Three upright crankshafts swirl the platform of an incubator shaker. Each runs in a part that holds its two bearings and keeps spilt medium away from them. Heights are from the underside of the steel bridge that carries it, on the crank's axis.

- Bridge: 7.9 mm thick, with a 54.4 mm hole and three M6 threads on a 70 mm circle. Slots that let it flex begin at radius 44.
- Bearings: 20 × 42 × 12 mm, outer faces at -16 and +65.
- A deck lies 6.6 mm above the bridge, with a 62 mm hole.
- Chamber floor at 57, sealed by a rubber grommet of 52 mm bore. The door sill is at 69; an overfull floor must run out there first.
- The crank's 40 mm web turns between 66.5 and 71.5, a counterweight below -17.5.
- Load at height 83.5: 250 N turning with the crank at 500 rpm, plus 240 N steady at 80 °C.
- 1,800 a year.

The spill sets the top edge. The rim ends at 71, 2 mm above the sill, and its 43 mm bore leaves 1.5 mm round the turning web.

I turn the part from 6061-T6 bar. The load turns with the shaft, so it travels round the outer rings and would make them creep in a loose seat. The seats are therefore 41.97 mm, 0.03 under the bearing. The press alone is not enough hot: the upper seat lies at the chamber floor, and if it warms by 60 °C to the chamber's 80 °C, it outgrows the stainless ring by 42 × 60 × (23.6 - 10.3) × 10⁻⁶ = 0.034 mm and would let go. A tighter seat would use up the bearing's play when cold, so I also bond both outer rings in with a bearing retaining compound rated well above 80 °C, spread on the ring and the part warmed to 100 °C so that the ring drops in without wiping it off. Hot, the seat would stand about 0.034 - 0.03 = 0.004 mm off the ring; the set compound holds that shut with a pull of about 1 N/mm², a small part of its strength. Worn bearings are then changed together with the part. A 36 mm bore between them leaves a 3 mm shoulder for each ring.

Bearing centres are 69 mm apart. With 490 N acting 24.5 mm above the upper one, the crank pin alone puts 490 × (69 + 24.5) / 69 = 660 N on that bearing.

The 8 mm flange would not fit in the 6.6 mm between bridge and deck, so it lies under the bridge and the unit comes out downward. At 86 mm across it stays inside the bridge's slots. The 54 mm body passes the bridge's hole, stretches the grommet by 2 mm and leaves 6 mm of wall round the seats.

CAD program (CadQuery, mm):

```python
"""Housing."""

import cadquery as cq

FLOOR = 325
SILL = 12  # keeps a spill in the chamber
BRIDGE_Z = 268
MAIN_BEARING = (20, 42, 12, 27)
SEAT_FIT = 0.03  # both outer rings are also bonded in, as a seat at 80 C outgrows this press
HOUSING_D, HOUSING_BORE, HOUSING_FLANGE, HOUSING_Z, HOUSING_PCD = 54, 36, (86, 8), (-16, 65), 70  # its flange lies under the bridge, so that it comes out downward
SPILL_RIM = (43, FLOOR + SILL + 2 - BRIDGE_Z)  # bore and top of each housing's rim: a spill runs over the sill before it reaches a bearing


def turned(*profile):
    """A round body through the points (diameter, z)."""
    return (
        cq.Workplane("XZ")
        .polyline([(d / 2, z) for d, z in profile])
        .close()
        .revolve(360, (0, 0, 0), (0, 1, 0))
    )


(low, high), (flange, thick), seat, wide = HOUSING_Z, HOUSING_FLANGE, MAIN_BEARING[1] - SEAT_FIT, MAIN_BEARING[2]
rim, top = SPILL_RIM
housing = turned(
    (seat, low), (HOUSING_D, low), (HOUSING_D, -thick), (flange, -thick), (flange, 0), (HOUSING_D, 0), (HOUSING_D, top),
    (rim, top), (rim, high), (seat, high - 0.5), (seat, high - wide), (HOUSING_BORE, high - wide), (HOUSING_BORE, low + wide), (seat, low + wide),
)
housing = housing.faces("<Z or >Z").edges().chamfer(0.5)

screw_holes = (
    cq.Workplane("XY", origin=(0, 0, -thick))
    .polarArray(HOUSING_PCD / 2, 90, 360, 3)
    .circle(6.6 / 2)
    .extrude(10, both=True)
)

result = housing.cut(screw_holes)
```
